Between a toy quadcopter's rotor shaft and its propeller sits a small piece that must let the owner change the propeller with a screwdriver. Heights count from the flange of the shaft's upper bronze bush: the 1.5 mm steel shaft, knurled at the top, ends at 7.8 mm, and the propeller's stem, 5.7 mm outside, starts at 1.8 mm and is clamped at 17.1 mm by a 1.4 x 5 mm self-tapping screw, whose head bears on 1.2 mm of the propeller. The piece must turn the propeller with 6.8 mN m, 12 mN m at peak, hold it against 0.55 N of lift, and stop the shaft from dropping more than 0.25 mm from there. We use 200,000 a year.

The joint to the shaft is permanent and the one to the propeller is opened often, so they are made differently. Moulded nylon grips the knurl well and is tough enough for a self-tapping screw to be driven more than once.

The lower bore is 1.45 mm and 7.55 mm deep. It bottoms on the shaft's end, which places the 4.8 mm collar 0.25 mm above the bush without measuring. Above the collar the body tapers from 3.8 to 3.4 mm, so the propeller slides on easily and sits straight.

A flat along the top 6 mm, 1.25 mm from the axis, does the driving. At peak its edge carries about 12 / 1.15 = 10 N, so the screw needn't hold by friction. The screw's 1.1 mm pilot hole is 4.5 mm deep, and 4.8 mm of solid nylon remains between it and the shaft.

The part in FreeCAD (millimetres):

```python
"""Propeller adapter, with the propeller's end up. The top of the upper bush's flange, from which the brief counts, lies at z = 6.8."""

import math
import FreeCAD as App
import Part
from FreeCAD import Vector

DRAFT = 0.7  # degrees, on the driving flat
PILOT = 1.1
MIDDLE_SCREW = 5
SHAFT_L = 24
SHAFT_Z = -9.4
SHAFT_SEAT = 1.45
BUSH_FLANGE_T = 0.6
TUBE_TOP = 6.2
END_FLOAT = 0.25  # between the upper bush and the collar, when the adapter is pressed home on the shaft's end
ADAPTER_Z = TUBE_TOP + BUSH_FLANGE_T + END_FLOAT
ADAPTER_TOP, ADAPTER_ROOT, ADAPTER_TIP, ADAPTER_COLLAR, COLLAR_TOP, DRIVE_FLAT, DRIVE_FLAT_L = 23.9, 3.8, 3.4, 4.8, 8.4, 1.25, 6
HUB = 6.2
PROP_SEAT = 25.1


def lean(length, angle=DRAFT):
    return length * math.tan(math.radians(angle))


def bore(d, mouth, end, lead=0.3):
    """A straight bore from its mouth up to its end, with a lead-in."""
    base = Vector(0, 0, mouth)
    hole = Part.makeCylinder(d / 2, end - mouth, base)
    return hole.fuse(Part.makeCone(d / 2 + lead, d / 2, lead, base))


def drive_cone():
    """The adapter's taper with its driving flat."""
    cone = Part.makeCone(ADAPTER_ROOT / 2, ADAPTER_TIP / 2, ADAPTER_TOP - COLLAR_TOP, Vector(0, 0, COLLAR_TOP))
    foot = ADAPTER_TOP - DRIVE_FLAT_L
    points = [
        Vector(DRIVE_FLAT, -HUB, ADAPTER_TOP),
        Vector(DRIVE_FLAT + lean(DRIVE_FLAT_L), -HUB, foot),
        Vector(HUB, -HUB, foot),
        Vector(HUB, -HUB, ADAPTER_TOP),
    ]
    profile = Part.Face(Part.makePolygon(points + points[:1]))
    return cone.cut(profile.extrude(Vector(0, 2 * HUB, 0)))


adapter = drive_cone()
top_edges = [e for e in adapter.Edges if e.CenterOfMass.z > ADAPTER_TOP - 0.01]
adapter = adapter.makeChamfer(0.2, top_edges)
collar = Part.makeCylinder(ADAPTER_COLLAR / 2, COLLAR_TOP - ADAPTER_Z, Vector(0, 0, ADAPTER_Z))
adapter = adapter.fuse(collar).removeSplitter()
adapter = adapter.cut(bore(SHAFT_SEAT, ADAPTER_Z, SHAFT_Z + SHAFT_L))
pilot_depth = MIDDLE_SCREW - (PROP_SEAT - ADAPTER_TOP) + 0.7
adapter = adapter.cut(Part.makeCylinder(PILOT / 2, pilot_depth, Vector(0, 0, ADAPTER_TOP - pilot_depth)))

result = adapter.removeSplitter()
Part.show(result)
```
